All the antennas of a metal-framed drone are held at its tail by this fitting. Datum: the floor's top face, midway between two 5 mm pillars at y = ±17, with x aft. The pillars hold a roof 25 mm up. The floor ends at x = 5.5, the 2.5 mm roof at x = 3 with a notch 21.6 mm wide that runs forward to x = -23.5. Two 6.3 mm battery leads rise through the notch, their centres 31.5 mm up at x = -5.5. An SMA jack (13 mm of 1/4-36 thread, 8 mm hexagon, 2 mm nut) points aft and 35° up, its nut seated at x = 27, 24.3 mm high; its antenna needs 6 mm of free thread. A 150 mm dipole lies across at x = 29, 4 mm below the floor, held at y = ±13, where it is 4 mm thick; between these places it has a 5.2 mm tee, 19.4 mm long, whose lead leaves forward. Two 6 mm antenna sockets open at (27, ±12.3), 22 mm high, also 35° up and splayed 20°. Leads pass through the middle. Nothing may hang lower than 9.5 mm below the floor, where landings scrape. Yearly: 500.

Antennas at three different angles suit printing: at 500 a year, a mould with slides for each direction is hard to justify. PA12 does not screen the radio, and sintered powder needs no supports under the slanted sockets.

Two sleeves, 5.4 mm bore and 1.5 mm wall, drop over the pillars and are trapped under the roof, so no screws are needed. A 21 mm tongue sits in the roof's notch. The jack's seat is 4.5 mm thick, which leaves 13 - 4.5 - 2 = 6.5 mm of thread. Its hexagon sinks into a pocket 8.3 mm across flats and cannot turn.

PA12 is too stiff to snap round the dipole safely, so each leg ends in an open saddle with a core for a cable tie. The saddles reach about 7.5 mm below the floor, 2 mm inside the limit. An opening 23 mm wide under the hood passes the leads of the jack, the dipole and the two 6 mm sockets. The sockets are 7 mm deep with 2 mm of PA12 behind, and with a blind end an antenna's lead could not get out. So each has a 4 mm hole through its floor, along its axis: the U.FL plug on such a lead is about 3 mm wide and 2 mm high, so 3.6 mm across its corners, and a ledge of 1 mm still stops the antenna. The hole is cut 1 mm past the socket's end, where the rib would otherwise cover its edge by 0.2 mm.

CAD program (CadQuery, mm):

```python
"""Tail mount. Sleeves for the tail standoffs, a hood with its back wall, an antenna ring, two antenna tubes and two legs with saddles for the dipole."""

import math
import cadquery as cq

PLATE_T = 2.5
BAY_H = 25
TAIL_POST = (131.5, 17)
SLEEVE_D, SLEEVE_BORE = 8.4, 5.4
HOOD_L, HOOD_W, HOOD_WALL, HOOD_CHAMFER, HOOD_WINDOW_H = 14.5, 41, 2.5, 4, 22
HOOD_SIDE = [(0, 9), (5.5, 9), (5.5, 2.5), (HOOD_L, 2.5), (HOOD_L, BAY_H + PLATE_T), (3.3, BAY_H + PLATE_T), (3.3, BAY_H), (0, BAY_H)]
TONGUE_L, TONGUE_W = 6, 21
RIB_Y, RIB_T = 13, 3
RIB_SIDE = [(HOOD_L - 1, 2.5), (25, 0.5), (25, 18), (19.5, 25.5), (HOOD_L - 1, 24)]
BACK_X, BACK_T = 24.5, 2.5
BACK_EDGE = [(0, 1), (5, 1), (9, -1.5), (RIB_Y + RIB_T / 2, -1.5), (RIB_Y + RIB_T / 2, 17.5), (0, 17.5)]  # half of the back wall, arched over the dipole's lead
LEG_ROOT, LEG_EYE, LEG_W = (9, 3.5), (29, -4), 7
LEG_DROP = math.degrees(math.atan2(LEG_ROOT[1] - LEG_EYE[1], LEG_EYE[0] - LEG_ROOT[0]))
CLAW_L, CLAW_T, CLAW_HORN, CLAW_WINDOW = 10, 6, 1, (1.4, 3)  # each leg ends in a saddle, in which a cable tie holds the dipole
CLAW_CORE, TIE_ROOM = 3.5, 1.6  # the tie passes round a core behind the saddle
RING_AT, RING_TILT = (27, 24.3), 35
RING_D, RING_L, SMA_HOLE = 11, 4.5, 6.7  # SMA bulkhead hole; 6.5 of the jack's thread stay free for the antenna's nut
SMA_FLATS, SMA_POCKET = 8.3, 2.5  # the jack's hexagon sinks into the bridge, and cannot turn
BRIDGE_T, BRIDGE_H = 5, 12
TUBE_AT, TUBE_SPLAY, TUBE_D, TUBE_BORE, TUBE_L = (27, 12.3, 22), 20, 9.5, 6, 9
TUBE_LEAD_HOLE = 4  # through each tube's floor, for the U.FL plug on the antenna's lead
DIPOLE_HUB = 4
UP = (True, True, False)


def both(x, y):
    return [(x, -y), (x, y)]


def mirrored(half):
    """A whole outline from its half with positive y, given in order of rising x."""
    return [(x, -y) for x, y in half] + [(x, y) for x, y in reversed(half) if y]


def tilted(x, y, z, rise, swing=0):
    """A plane at that place whose normal points aft, risen and swung by these angles; its x lies level."""
    a, b = math.radians(rise), math.radians(swing)
    return cq.Plane(
        origin=(x, y, z),
        xDir=(-math.sin(b), math.cos(b), 0),
        normal=(math.cos(a) * math.cos(b), math.cos(a) * math.sin(b), math.sin(a)),
    )


RING_FACE = tilted(RING_AT[0], 0, RING_AT[1], RING_TILT)


def tie_core():
    """What a dipole tie encloses: the dipole's hub at the origin, and the core behind it."""
    return cq.Sketch().push([(-CLAW_CORE / 2, 0)]).slot(CLAW_CORE, DIPOLE_HUB)


tubes = [cq.Workplane(tilted(TUBE_AT[0], side * TUBE_AT[1], TUBE_AT[2], RING_TILT, side * TUBE_SPLAY)) for side in (-1, 1)]
ribs = [cq.Workplane("XZ", origin=(0, side * RIB_Y, 0)) for side in (-1, 1)]
claws = [rib.transformed(offset=(LEG_EYE[0], LEG_EYE[1], 0), rotate=(0, 0, -LEG_DROP)) for rib in ribs]
shoulder = cq.Workplane(RING_FACE).workplane(offset=-RING_L)
half, groove = LEG_W / 2, CLAW_CORE + DIPOLE_HUB / 2 + TIE_ROOM
leg_l = math.dist(LEG_ROOT, LEG_EYE)

mount = (
    cq.Workplane("XZ")
    .polyline(HOOD_SIDE)
    .close()
    .extrude(HOOD_W / 2, both=True)
    .edges("|Z")
    .edges(">X")
    .chamfer(HOOD_CHAMFER)
    .cut(cq.Workplane("XY").box(2 * (HOOD_L - HOOD_WALL), 2 * RIB_Y - RIB_T, BAY_H - 1, centered=UP))
    .cut(cq.Workplane("XY").box(2 * HOOD_L, 2 * RIB_Y - RIB_T, HOOD_WINDOW_H, centered=UP))
    .union(cq.Workplane("XY", origin=(0, 0, BAY_H - 1)).box(2 * TONGUE_L, TONGUE_W, PLATE_T + 1, centered=UP))
    .union(cq.Workplane("XY").pushPoints(both(0, TAIL_POST[1])).circle(SLEEVE_D / 2).extrude(BAY_H))
)

for rib, claw in zip(ribs, claws):
    mount = mount.union(rib.polyline(RIB_SIDE).close().extrude(RIB_T / 2, both=True))
    mount = mount.union(claw.moveTo(-leg_l / 2, 0).slot2D(leg_l + LEG_W, LEG_W).extrude(RIB_T / 2, both=True))

back = cq.Workplane("YZ", origin=(BACK_X, 0, 0)).polyline(BACK_EDGE).close().extrude(BACK_T)
mount = mount.union(back.mirror("XZ", union=True))

for claw in claws:
    saddle = (
        claw.polyline(mirrored([(-CLAW_L, half), (CLAW_HORN - 0.6, half), (CLAW_HORN, half - 0.6)]))
        .close()
        .extrude(CLAW_T / 2, both=True)
    )
    core = claw.placeSketch(tie_core()).extrude(RIB_T / 2, both=True)
    tie_way = claw.rect(2 * groove, LEG_W + 2 * TIE_ROOM).extrude(RIB_T / 2, both=True).cut(core)
    openings = (
        claw.moveTo(half, 0)
        .slot2D(LEG_W + DIPOLE_HUB, DIPOLE_HUB)
        .moveTo(TIE_ROOM / 2 - groove, 0)
        .rect(*CLAW_WINDOW)
        .extrude(CLAW_T / 2, both=True)
    )
    mount = mount.union(saddle).cut(tie_way).cut(openings)

mount = mount.union(shoulder.workplane(offset=-SMA_POCKET).rect(2 * RIB_Y, BRIDGE_H).extrude(BRIDGE_T))
mount = mount.union(shoulder.circle(RING_D / 2).extrude(RING_L))

for tube in tubes:
    mount = mount.union(tube.circle(TUBE_D / 2).extrude(-TUBE_L))
    mount = mount.cut(tube.circle(TUBE_BORE / 2).extrude(-(TUBE_L - 2)))
    mount = mount.cut(tube.circle(TUBE_LEAD_HOLE / 2).extrude(-(TUBE_L + 1)))  # 1 past the tube's end, to clear the rib

mount = (
    mount.cut(shoulder.circle(SMA_HOLE / 2).extrude(RING_L))
    .cut(shoulder.polygon(6, SMA_FLATS / math.cos(math.pi / 6)).extrude(-HOOD_L))
    .cut(cq.Workplane("XY").pushPoints(both(0, TAIL_POST[1])).circle(SLEEVE_BORE / 2).extrude(BAY_H))
)

result = mount
```
